Design the hollow shaft on which a stabilised camera ball turns endlessly under an aircraft's nose.

Heights are from the top of the yoke plate, which hangs on the shaft's lower end by four screws through 2.9 mm holes on a 19 mm circle. Going up:
- 6805 bearing (25 x 37 x 7), z = 3.5 to 10.5; its outer ring rests on a ledge below
- motor rotor, bore 26, z = 14 to 26
- 6804 bearing (20 x 32 x 7), z = 30 to 37
- encoder ring, bore 17, z = 40 to 44
- slip ring: its 12.9 mm rotor sits inside the shaft down to z = 35, with leads running on down; its fixed case begins at z = 46

The ball and yoke weigh 1.5 kg, centred 90 mm below the plate's top, and see 5 g from any side. Peak motor torque is 0.4 N·m. Build quantity: 40 a year.

Smooth pointing depends on the two bearing seats being in line, so this is a turned part with both seats cut in one chucking. I use 7075-T6, anodised with both bearing seats masked: they are turned to j5, a band of 9 µm, and a 10 µm coat would add about 10 µm to their diameter.

The diameters step so that everything slides on from its own end. The lower bearing comes from below against a 28.5 mm collar, which hangs the ball's weight on its inner ring. From above come the rotor, on 25.96 mm to leave a glue gap, then the upper bearing against a 23 mm shoulder, then the encoder ring on 16.96 mm. Both shoulders stay below the inner rings' outside diameters.

The bore is 13 mm for the slip ring. At the foot that leaves a 6 mm wall, with the M2.5 threads in its middle and 1.75 mm either side. A 5 g side load puts about 6.6 N·m on that joint, some 180 N on the worst screw. The shaft ends at 45 mm, 1 mm short of the fixed case.

The part in CadQuery (millimetres):

```python
"""Pan shaft."""

import cadquery as cq

PAN_BORE = 13
PAN_SHAFT_CIRCLE = 19
PAN_LOW_Z = 3.5
PAN_STATOR_Z = 16
PAN_HIGH_Z = 30
PAN_RING_Z = 40
BEARINGS = {"6803": (17, 19.9, 26, 5), "6804": (20, 23.8, 32, 7), "6805": (25, 28.8, 37, 7)}  # bore, inner ring, outside, width
PAN_MOTOR = (50, 35, 26, 16)


def half_section(points):
    """The section of a round piece from (diameter, z) points, to revolve about z."""
    return cq.Workplane("XZ").polyline([(d / 2, z) for d, z in points]).close()


def pan_shaft_section():
    low, high, bore = BEARINGS["6805"], BEARINGS["6804"], PAN_BORE
    collar, rotor, end = PAN_LOW_Z + low[3], PAN_STATOR_Z - 2, PAN_RING_Z + 5
    return [(bore + 1, 0), (low[0] - 1, 0), (low[0], 0.5), (low[0], collar), (28.5, collar), (28.5, rotor), (PAN_MOTOR[2] - 0.04, rotor), (PAN_MOTOR[2] - 0.04, rotor + 12), (23, rotor + 13.5), (23, PAN_HIGH_Z),
            (high[0], PAN_HIGH_Z), (high[0], PAN_RING_Z - 0.5), (high[0] - 1, PAN_RING_Z), (16.96, PAN_RING_Z), (16.96, end - 0.4), (16.2, end), (bore + 0.8, end), (bore, end - 0.4), (bore, 0.5)]


shaft = half_section(pan_shaft_section()).revolve(360, (0, 0, 0), (0, 1, 0))
screw_holes = cq.Workplane("XY").polarArray(PAN_SHAFT_CIRCLE / 2, 45, 360, 4).circle(2.5 / 2).extrude(7)

result = shaft.cut(screw_holes)
```
